A switch box stands above a valve drive on a sheet-metal bridge. We need the feet that join this bridge to the drive's top deck, one at each end. With 3,000 sets a year, that is 6,000 feet.

Measure from the drive's shaft axis and from the deck. The bridge's leg is 54 mm wide, and its outer face stands 30.5 mm from the axis. It has two holes for M5 bolts, 20 mm above the deck and 40 mm apart. The deck has M5 threads 40 mm from the axis, 30 mm apart. The same foot should also fit drives whose threads are 65 mm from the axis, at the same 30 mm. Washers on the deck are 10 mm across and must lie flat.

The box stands 38 mm above the deck, and each foot takes half its weight. One foot is also clamped under an air unit's upright, flat from 34 mm outward. The room is hosed down regularly.

The foot joins a horizontal deck to a vertical leg and carries little, so an angle of 2 mm steel sheet is enough. It is DC01, laser-cut, bent once and powder-coated against the hosing.

It is 54 mm wide, like the bridge's leg, and its upright side lies flat against the leg's outer face. That side is 31 mm high, which leaves about 8 mm of sheet above the bolt holes at 20 mm. The holes are 5.5 mm for M5. A second pair sits at 10.5 mm.

Two slots in the sole, 5.5 mm wide and 30 mm apart, run from 40 to 65 mm between their end centres. One foot therefore fits both thread patterns. The sole ends at 70.5 mm, just under 3 mm beyond the slots.

The inner bend radius is 1.5 mm, so the sole is flat from 34 mm outward. A 10 mm washer on the nearer thread begins at 35 mm and lies clear of the bend. The free corners are rounded to 2 mm.

The model, in CadQuery:

```python
"""Bracket foot."""

import cadquery as cq

DECK_X, DECK_Y = 40, 15  # VDI/VDE 3845: M5 at 80 x 30
SHEET, BEND_R, STRAP_W = 2, 1.5, 54
BRIDGE_X = 30.5
FOOT_END, FOOT_TOP, FOOT_SLOT, LINK_Y, LINK_ZS = 70.5, 31, 25, 20, (20, 10.5)

x = BRIDGE_X

# A bent strip across y, from its section in x and z
foot = (
    cq.Workplane("XZ")
    .polyline([(x, 0), (FOOT_END, 0), (FOOT_END, SHEET), (x + SHEET, SHEET), (x + SHEET, FOOT_TOP), (x, FOOT_TOP)])
    .close()
    .extrude(STRAP_W / 2, both=True)
)
foot = foot.edges("|Y").edges(cq.selectors.NearestToPointSelector((x, 0, 0))).fillet(BEND_R + SHEET)
foot = foot.edges("|Y").edges(cq.selectors.NearestToPointSelector((x + SHEET, 0, SHEET))).fillet(BEND_R)
foot = foot.edges("(|X and >Z) or (|Z and >X)").fillet(2)

# the slots take both 80 x 30 and 130 x 30
slots = (
    cq.Workplane("XY")
    .pushPoints([(DECK_X + FOOT_SLOT / 2, y) for y in (-DECK_Y, DECK_Y)])
    .slot2D(FOOT_SLOT + 5.5, 5.5)
    .extrude(SHEET)
)
link_holes = (
    cq.Workplane("YZ", origin=(x, 0, 0))
    .pushPoints([(y, z) for y in (-LINK_Y, LINK_Y) for z in LINK_ZS])
    .circle(5.5 / 2)
    .extrude(SHEET)
)

result = foot.cut(slots).cut(link_holes)
```
